Four round service openings in a robot's shoulder and elbow need lids that keep out splashed fat and come off without unscrewing anything; that makes 8000 a year. Take the rim's face as z = 0, with z outward. The opening is 112 mm across, widened to 113.6 mm at its mouth, with a shallow groove 112.5 mm across from z −2.6 to −5.7. An O-ring of 108 × 2.5 mm is to be used. At the shoulder the rim's face lies at the bottom of a recess 117.2 mm wide and 3 mm deep. Machinery behind stands proud of the face: 103 mm across up to z 1, 85 mm across up to z 2.5, and a plug 14 mm across up to z 5.5. Inside the shoulder's opening a ring of twelve screw heads, 108.5 mm across, reaches up to z −7. A notch 9.5 mm wide in the casting lets a blade under the lid's edge.

One O-ring does both jobs, sealing and holding. It sits, greased, in a groove 108.1 mm across on the cap's spigot. On its way in it is squeezed to 1.95 mm, or 22%. In the casting's groove it relaxes to 2.2 mm, still 12%, and a palm's push is enough to snap it home.

The machinery behind sets the dome. Its inside is 7 mm high in the middle and falls toward the edge, which clears the plug and both steps by about 1.5 mm. A flat lid would have to stand as high all over. The spigot ends at z −6.7, which leaves 0.3 mm over the shoulder's screw heads, so it must not grow longer.

The rim is 116 mm across, which covers the widened mouth and fits the 117.2 mm recess. Its underside is flat, so a blade in the notch can lift it.

ABS is tough enough for prising and moulds well at 8000 a year. The dome is 2.5 mm thick and the spigot's wall 1.4 to 1.5 mm behind the groove, as its bore widens toward the open end to leave the mould; two slides in the mould form the groove.

The part in CadQuery (millimetres):

```python
"""Joint cap. A shallow dome. The O-ring on its spigot seals it and holds it in the casting's groove; it goes in under a palm and is prised out at the casting's notch."""

import math
import cadquery as cq

OPENING_D = 112
CAP_D, CAP_RIM, CAP_DOME, CAP_WALL, CAP_SPIGOT, CAP_SPIGOT_WALL, CAP_LAND = 116, 4, 5.5, 2.5, 6.7, 1.6, 1.4
SNAP_AT = 2.6
SNAP_W = 3.1
CAP_GROOVE = 108.1

rim, spigot, groove, top = CAP_D / 2, OPENING_D / 2 - 0.15, CAP_GROOVE / 2, CAP_RIM + CAP_DOME
inner, upper, lower = groove - CAP_SPIGOT_WALL, -SNAP_AT, -SNAP_AT - SNAP_W


def dome_point(crown, x, z):
    """A point halfway out on the arc that is level at (0, crown) and ends at (x, z)."""
    drop = crown - z
    radius = (x**2 + drop**2) / (2 * drop)
    return (x / 2, crown - radius + math.sqrt(radius**2 - (x / 2) ** 2))


half_section = (
    cq.Workplane("XZ")
    .moveTo(0, top)
    .threePointArc(dome_point(top, rim - 0.15, CAP_RIM), (rim - 0.15, CAP_RIM))
    .polyline(
        [(rim, 0), (groove, 0), (groove, upper + CAP_LAND), (spigot, upper + CAP_LAND), (spigot, upper), (groove, upper), (groove, lower),
         (spigot, lower), (spigot, lower - 0.4), (spigot - 0.4, -CAP_SPIGOT), (inner + 0.2, -CAP_SPIGOT), (inner, CAP_RIM + 0.9 - CAP_WALL)],
        includeCurrent=True,
    )
    .threePointArc(dome_point(top - CAP_WALL, inner, CAP_RIM + 0.9 - CAP_WALL), (0, top - CAP_WALL))
    .close()
)
cap = half_section.revolve(360, (0, 0, 0), (0, 1, 0))

# the dome's outer and inner edges, both circles centred on the axis
cap = cap.edges(cq.selectors.BoxSelector((-1, -1, 1), (1, 1, CAP_RIM + 0.5))).fillet(1.5)

result = cap
```
